A mower's charging tower needs a front wall that carries two live pins and keeps a circuit board dry in rain and under water jets (IP45). Datum: ground z = 0, centre x = 0, the wall's front face y = 0, mower toward +y. The tower is 316 mm wide outside at z = 37, with 2.6 mm walls leaning in 1.5°. Outside, its shoulders lie at z = 147, and between them a hood, 130 mm wide at its foot, rises to z = 200 at y = −3. Each side has 9 x 6 mm windows at z = 55 and 63, centred at y = −7.5. Two 3.5 mm screws enter the base at (±148, 20), z = 37, in a recess that is 3 mm deep and ends at y = 40.6. The pins have M5 tails and 12 mm collars, stand at x = ±22, z = 103, and are pushed with 6 N each. The board, 110 x 50 mm with holes 100 x 40 apart, is centred at z = 101. A 3 mm light pipe is pressed into the wall at x = 6, z = 92. A gasketed cover, 123 x 63 mm, closes over the board with four 4.2 mm screws at x = ±42, 35.5 above and below its middle. Obstacles begin at y = −38, around x = 0, z = 62 already at y = −35, and at x = ±121 already at y = −19. Yearly need: 20,000.

One PP moulding does the closing, the carrying and the sealing. The wall is 3 mm thick and follows the tower's inside with 0.3 mm of room.

On its back stands a box, 114 x 54 mm inside and 29 mm deep, with walls 2.6 mm thick at the root. It encloses the board and the pins' tails together, so one gasket protects both, and it stiffens the wall where the pins are pushed. The four cover bosses stand 2 mm above the box's edge, which fixes how far the foam is squeezed. Each pin hole has a shallow pocket for an O-ring under the collar.

Two barbs a side reach 0.7 mm into the tower's windows and hold the panel while the tower is handled. A foot toward the mower takes the two screws into the base. Ribs 1.8 mm thick stiffen the wide areas beside the box.

The part in CadQuery (millimetres):

```python
"""Station panel. Closes the tower toward the mower. The box on its back houses the board and the pins' tails, and stiffens it there.

The wall's front face, y = 0 in the brief, lies at y = -425 here; x and z are the brief's."""

import math
import cadquery as cq

WALL = 3
DRAFT = 1.5
PIN_DRAFT = 0.6
PLINTH_TOP = 40
SEAT_Z = 37
TOWER_HALF, TOWER_BACK, SHOULDER_Z, TOWER_EDGE, TOWER_WALL = 158, -486, 147, 6, 2.6
HOOD_HALF, HOOD_TIP, HOOD_TOP, HOOD_KNEE = 65, -391, 210, 186
LATCH_Z = 59
LATCH_PITCH = 8
PANEL_Y, FOOT_END, FOOT_SCREW = -425, -385, (148, -405)
PIN_X = 22
PIN_Z = 103
STATION_BOARD, STATION_HOLES, STATION_BOARD_Z, LAMP_AT = (110, 50), (100, 40), 101, (6, 92)
BOX_DEEP = 29
BOX_SCREW = (42, 35.5)
FOAM_GAP = 2
PILOT = {2.9: 2.3, 3.5: 2.8, 4.2: 3.35}
CLEAR = {2.9: 3.2, 3.5: 3.9, 4.2: 4.6}


def tan(degrees):
    return math.tan(math.radians(degrees))


def pairs(spots):
    """Each place and its mirror image across x = 0."""
    return [(side * x, *rest) for x, *rest in spots for side in ((1, -1) if x else (1,))]


def whole(half):
    """The corners of a symmetric outline, from those of its +x half, lower end first."""
    return [*half, *[(-x, *rest) for x, *rest in reversed(half)]]


def oblong(x0, x1, y0, y1, r=0):
    return [(x1, y0, r), (x1, y1, r), (x0, y1, r), (x0, y0, r)]


def around(x, y, wide, long, r=0):
    return oblong(x - wide / 2, x + wide / 2, y - long / 2, y + long / 2, r)


def outline(corners, z=0, inset=0):
    """The outline through corners (x, y, radius), counter-clockwise, drawn in by inset."""
    spots, turns = [cq.Vector(c[0], c[1], z) for c in corners], []
    for k, spot in enumerate(spots):
        come, go = (spot - spots[k - 1]).normalized(), (spots[(k + 1) % len(spots)] - spot).normalized()
        angle = math.atan2(come.cross(go).z, come.dot(go))
        left = cq.Vector(0, 0, 1).cross(come + go).normalized()
        corner = spot + left * (inset / math.cos(angle / 2))
        r = max(corners[k][2] - math.copysign(1, angle) * inset, 0.3) if corners[k][2] else 0
        reach, bulge = r * abs(math.tan(angle / 2)), math.copysign(r / math.cos(angle / 2) - r, angle)
        turns.append((corner - come * reach, corner + left * bulge, corner + go * reach, r))
    edges = []
    for turn, after in zip(turns, turns[1:] + turns[:1]):
        if turn[3]:
            edges.append(cq.Edge.makeThreePointArc(*turn[:3]))
        edges.append(cq.Edge.makeLine(turn[2], after[0]))
    return cq.Wire.assembleEdges(edges)


def block(corners, z0, z1, inset=0, draft=DRAFT):
    """A drafted extrusion: it has the outline at z0 and narrows toward z1."""
    return cq.Solid.makeLoft([outline(corners, z0, inset), outline(corners, z1, inset + abs(z1 - z0) * tan(draft))], True)


def pegs(plane, spots, d, z0, z1):
    """Round bosses or core pins at spots on a workplane: d across at z0, narrowing toward z1."""
    high = abs(z1 - z0)
    peg = cq.Solid.makeCone(d / 2, d / 2 - high * tan(PIN_DRAFT), high, cq.Vector(0, 0, z0), cq.Vector(0, 0, z1 - z0))
    return plane.pushPoints(spots).eachpoint(lambda loc: peg.moved(loc), True)


def rib(a, b, thick, z0, z1, draft=PIN_DRAFT):
    """A straight rib from a to b: thick at z0, thinner toward z1."""
    a, b = cq.Vector(*a), cq.Vector(*b)
    across = cq.Vector(0, 0, 1).cross(b - a).normalized() * (thick / 2)
    return block([(p.x, p.y, 0) for p in (a - across, b - across, b + across, a + across)], z0, z1, draft=draft)


def ahead(y, x=0, z=0):
    """A place whose z points to -y, away from the mower, and whose y points up."""
    return cq.Location(cq.Plane((x, y, z), (1, 0, 0), (0, -1, 0)))


def tower_section(wall, y):
    """The corners (x, z, radius) of the tower with its hood, drawn in by wall, where the plane at y cuts it."""
    lean, edge = tan(DRAFT), TOWER_EDGE - 0.58 * wall
    out, down = math.sin(math.radians(DRAFT)), math.cos(math.radians(DRAFT))
    tip, knee = HOOD_TIP - 0.5, TOWER_BACK + (HOOD_KNEE - SEAT_Z) * lean
    slope = (HOOD_TOP - HOOD_KNEE) / (tip - knee)
    steep = math.hypot(1, slope)
    shoulder, top = SHOULDER_Z - wall, HOOD_TOP + (y - tip) * slope - wall * steep
    tower_x = TOWER_HALF - wall - (shoulder - SEAT_Z) * lean
    hood_x = lambda z: HOOD_HALF - wall / down - (z - SHOULDER_Z) * lean
    return whole([
        (TOWER_HALF - wall, SEAT_Z, 0),
        # the chamfer runs on round the hood and both shoulders
        (tower_x + edge * out, shoulder - edge * down, 0),
        (tower_x - edge, shoulder, 0),
        (hood_x(shoulder), shoulder, 14 + wall),
        (hood_x(top) + edge * steep * out, top - edge * steep * down, 0),
        (hood_x(top) - edge, top, 0),
    ])


LATCH_ZS = (LATCH_Z - LATCH_PITCH / 2, LATCH_Z + LATCH_PITCH / 2)
STATION_POSTS = [(sx * STATION_HOLES[0] / 2, sz * STATION_HOLES[1] / 2) for sx in (1, -1) for sz in (1, -1)]
PANEL_BACK, STATION_POST_LONG = PANEL_Y - WALL, 12.5
BOX = (STATION_BOARD[0] + 4, STATION_BOARD[1] + 4, 5)  # its inside: width, height, corner radius
BOX_SCREWS = pairs([BOX_SCREW, (BOX_SCREW[0], -BOX_SCREW[1])])


def foot_top(y):
    return PLINTH_TOP - (y - FOOT_SCREW[1]) * tan(PIN_DRAFT)


edge, inside = TOWER_HALF - TOWER_WALL - 0.3 - (LATCH_Z - SEAT_Z) * tan(DRAFT), around(0, 0, *BOX)
half = LATCH_PITCH / 2 - 1.4
front = cq.Workplane("XZ", origin=(0, PANEL_Y, 0))
back = cq.Workplane("XZ", origin=(0, PANEL_BACK, STATION_BOARD_Z))
back_place = ahead(PANEL_BACK, 0, STATION_BOARD_Z)

# the wall fills the tower's inside
profile = tower_section(TOWER_WALL + 0.3, PANEL_BACK)
panel = cq.Workplane(obj=block(profile, 0, WALL, draft=0).moved(ahead(PANEL_Y)))

# foot
foot = cq.Solid.makeLoft([outline(oblong(-x, x, SEAT_Z, foot_top(y)), -y) for x, y in ((edge, PANEL_BACK + 1), (edge - 1, FOOT_END))], True)
panel = panel.union(foot.moved(ahead(0)))

# latch barbs
for z in LATCH_ZS:
    barb = cq.Solid.makeLoft([outline(oblong(edge - 2.6, edge + 1, z - half, z + half), -PANEL_BACK),
                              outline(oblong(edge - 2.4, edge - 0.4, z - half + 0.2, z + half - 0.2), -PANEL_BACK + 8)], True).moved(ahead(0))
    panel = panel.union(barb).union(barb.mirror("YZ"))

# box, with the posts of the board and of the lid
box = block(inside, -1, BOX_DEEP, -2.6, PIN_DRAFT).cut(block(inside, -1, BOX_DEEP, 0, -PIN_DRAFT))
panel = (
    panel.union(box.moved(back_place))
    .union(pegs(back, STATION_POSTS, 6.4, -1, STATION_POST_LONG))
    .union(pegs(back, BOX_SCREWS, 8.8, -1, BOX_DEEP + FOAM_GAP))
)

# ribs
for x in (-110, -70, 70, 110):
    panel = panel.union(rib((x, SEAT_Z + 4), (x, SHOULDER_Z - 10), 1.8, 0, 7).moved(ahead(PANEL_BACK + 1)))
for side in (1, -1):
    panel = panel.union(rib((side * (BOX[0] / 2 + 1), 0), (side * 140, 0), 1.8, -1, 6).moved(back_place))

# holes of the foot, the lamp and the pins, and the cored holes of the thread-forming screws
pins = [(PIN_X, PIN_Z), (-PIN_X, PIN_Z)]
result = (
    panel.cut(
        cq.Workplane("XY", origin=(0, 0, SEAT_Z))
        .pushPoints(pairs([FOOT_SCREW]))
        .circle(CLEAR[3.5] / 2)
        .extrude(PLINTH_TOP + 1 - SEAT_Z)
    )
    .cut(front.pushPoints([LAMP_AT]).circle(2.93 / 2).extrude(WALL))
    .cut(front.pushPoints(pins).circle(5.2 / 2).extrude(WALL))
    .cut(front.pushPoints(pins).circle(7.6 / 2).extrude(0.75))
    .cut(pegs(back, STATION_POSTS, PILOT[2.9], STATION_POST_LONG, -1))
    .cut(pegs(back, BOX_SCREWS, PILOT[4.2], BOX_DEEP + FOAM_GAP, 0))
)
```
